- The spine of a robot's vertical axis.
- Datum: screw axis at the plate's foot; x right, y to the rear, z up.
- Two 9 mm rails, 175 long from z = 0, at x = ±36, backs at y = 25, M3 every 20 mm.
- A top plate holding screw and motor sits at z = 175: M4 at (±16, 30), 4 mm dowels at (±6, 30). A foot block fits under z = 0: M4 at (±14, 30), dowels at (±7.5, 30).
- A bracket holds the plate at y = 35: M5 at x = ±16, z = 24 and 52; dowels at z = 38.
- Side covers touch x = −64.5 and 53.5, with M3 at y = 30, z = 107, 138, 193 and 205. Cables and an air line pass left of the top plate, at z = 185 to 200.
- On the front, two limit switches: M3 at x = −56, z = 48 and 150, and a 9 mm hole for a lead at x = −56, z = 66. On the rear, a terminal block: M3 at x = −44, z = 86 and 130; and an earth screw: M4 at x = −58, z = 80.
- At one end of travel a fixed cover stands 0.5 mm behind y = 35, over x < −62, z < 65.
- Screw thrust 540 N.
- 150 a year.

Rails, both screw bearings and the mounting bracket all take their position from this plate, so it is one piece of milled 6061.

Thickness is 10.5 mm. The screw's 540 N acts 30 mm in front of its middle and bends it with 16 N·m. At the weakest height, beside a 40 mm wide window and through three screw holes, 69 mm of width remains, and the bending stress is about 13 MPa.

The rails lie in seats 0.5 mm deep and 9.1 mm wide. The play of 0.1 mm in each lets their spacing stray by 0.1 mm either way, too much for guides of this size. So one rail is screwed down against a wall of its seat, and the other is set by running the slide along it before its screws are tightened. Dowels at top and foot keep the screw's two bores in line.

Above z = 175 the middle is cut out. That makes the top plate's seat and a way for cables, while a 10 mm horn on each side runs up to z = 214 for the upper cover screws. A 2.5 mm recess at the lower left gives the fixed cover 3 mm of clearance.

The model, in CadQuery:

```python
"""Z back plate."""

import cadquery as cq


def both(v):
    return (-v, v)


def grid(xs, ys):
    """Every point that these coordinates make."""
    xs, ys = ([v] if isinstance(v, (int, float)) else v for v in (xs, ys))
    return [(x, y) for x in xs for y in ys]


def row(first, pitch, count):
    return [first + k * pitch for k in range(count)]


SHEET = 1.52
PITCH = {3: 0.5, 4: 0.7, 5: 0.8, 6: 1, 8: 1.25, 10: 1.5}
DOWEL_PRESS = 3.98
DOWEL_SLIP = 4.02
LEAD_IN = 0.5
GUIDE_9 = dict(length=175, pitch=20, holes=9)
SWITCH_HOLE = -4
HEAD_X = (-66, 55)
HEAD_STEP = (33, 68)
BACK_Y, BACK_H, Z_RAIL_X, Z_RAIL_Y = (24.5, 35), 214, 36, 25
BRACKET_SCREWS, BRACKET_DOWELS = grid(both(16), (24, 52)), grid(both(16), 0)
BRACKET_DOWEL_Z = 38
TOP_Z = (175, 191)
TOP_SCREWS, TOP_DOWELS = grid(both(16), 0), grid(both(6), 0)
FOOT_SCREWS = grid(both(14), 0)
FOOT_DOWELS = grid(both(7.5), 0)  # with the top plate's, they set the screw's two bores in line
EDGE_HOLE_Y = 30
Z_SWITCH_X = -56
Z_SWITCH_Z = (44, 146)
Z_LEAD_Z = 66
HEAD_EARTH = (-58, 80)
JUNCTION_SCREWS = grid(-44, (108 - 22, 108 + 22))
COVER_SIDE_Z = (107, 138, 193, 205)


def block(xs, ys, zs):
    """A box between limits."""
    size = [s[1] - s[0] for s in (xs, ys, zs)]
    return cq.Workplane("XY").box(*size, centered=False).translate((xs[0], ys[0], zs[0]))


def holes(body, plane, points, d, depth=None):
    """Holes into the body, against the plane's normal."""
    return body.copyWorkplane(cq.Workplane(plane)).pushPoints(points).hole(d, depth)


def tapped(body, plane, points, m, depth):
    """Blind threads, drilled three pitches deeper."""
    body = holes(body, plane, points, m, depth)
    return holes(body, plane, points, round(m - PITCH[m], 1), depth + 3 * PITCH[m])


def seats(body, plane, points, d, depth):
    """Bored or reamed holes with a lead-in."""
    return body.copyWorkplane(cq.Workplane(plane)).pushPoints(points).cskHole(d, d + 2 * LEAD_IN, 90, depth)


def rail_holes(guide):
    return row(-guide["pitch"] * (guide["holes"] - 1) / 2, guide["pitch"], guide["holes"])


xs, (front, back) = (HEAD_X[0] + SHEET, HEAD_X[1] - SHEET), BACK_Y
t = back - front

front_face = cq.Plane(origin=(0, front, 0), xDir=(1, 0, 0), normal=(0, -1, 0))
dowel_face = cq.Plane(origin=(0, back, BRACKET_DOWEL_Z), xDir=(1, 0, 0), normal=(0, 1, 0))
top_face = cq.Plane(origin=(0, EDGE_HOLE_Y, TOP_Z[0]), xDir=(1, 0, 0), normal=(0, 0, 1))
foot_face = cq.Plane(origin=(0, EDGE_HOLE_Y, 0), xDir=(1, 0, 0), normal=(0, 0, -1))

plate = (
    block(xs, BACK_Y, (0, BACK_H))
    # seat of the top plate, and cable way
    .cut(block((xs[0] + 10, xs[1] - 10), BACK_Y, (TOP_Z[0], BACK_H + 10)).edges("|Y").fillet(4))
    .cut(block(both(20), BACK_Y, (70, 155)).edges("|Y").fillet(8))
    # passes the left end cover
    .cut(block((xs[0] - 10, -50), (back - 2.5, back), (-10, HEAD_STEP[1] + 5)).edges("|Y").fillet(4))
)
for x in both(Z_RAIL_X):
    plate = plate.cut(block((x - 4.55, x + 4.55), (front, Z_RAIL_Y), (0, BACK_H)))

rail_screws = grid(both(Z_RAIL_X), [GUIDE_9["length"] / 2 + z for z in rail_holes(GUIDE_9)])
switch_screws = grid(Z_SWITCH_X, [z - SWITCH_HOLE for z in Z_SWITCH_Z])
plate = holes(plate, front_face, rail_screws + switch_screws + JUNCTION_SCREWS, 3, t)
plate = holes(plate, front_face, grid(Z_SWITCH_X, Z_LEAD_Z), 9, t)
plate = holes(plate, front_face, BRACKET_SCREWS, 5, t)
plate = seats(plate, dowel_face, BRACKET_DOWELS, DOWEL_SLIP, t)
plate = holes(plate, front_face, [HEAD_EARTH], 4, t)
plate = tapped(plate, top_face, TOP_SCREWS, 4, 10)
plate = seats(plate, top_face, TOP_DOWELS, DOWEL_PRESS, 8)
plate = tapped(plate, foot_face, FOOT_SCREWS, 4, 11)
plate = seats(plate, foot_face, FOOT_DOWELS, DOWEL_PRESS, 8)
for x, way in zip(xs, (-1, 1)):
    side_face = cq.Plane(origin=(x, EDGE_HOLE_Y, 0), xDir=(0, 0, 1), normal=(way, 0, 0))
    plate = tapped(plate, side_face, grid(COVER_SIDE_Z, 0), 3, 5.5)

result = plate
```
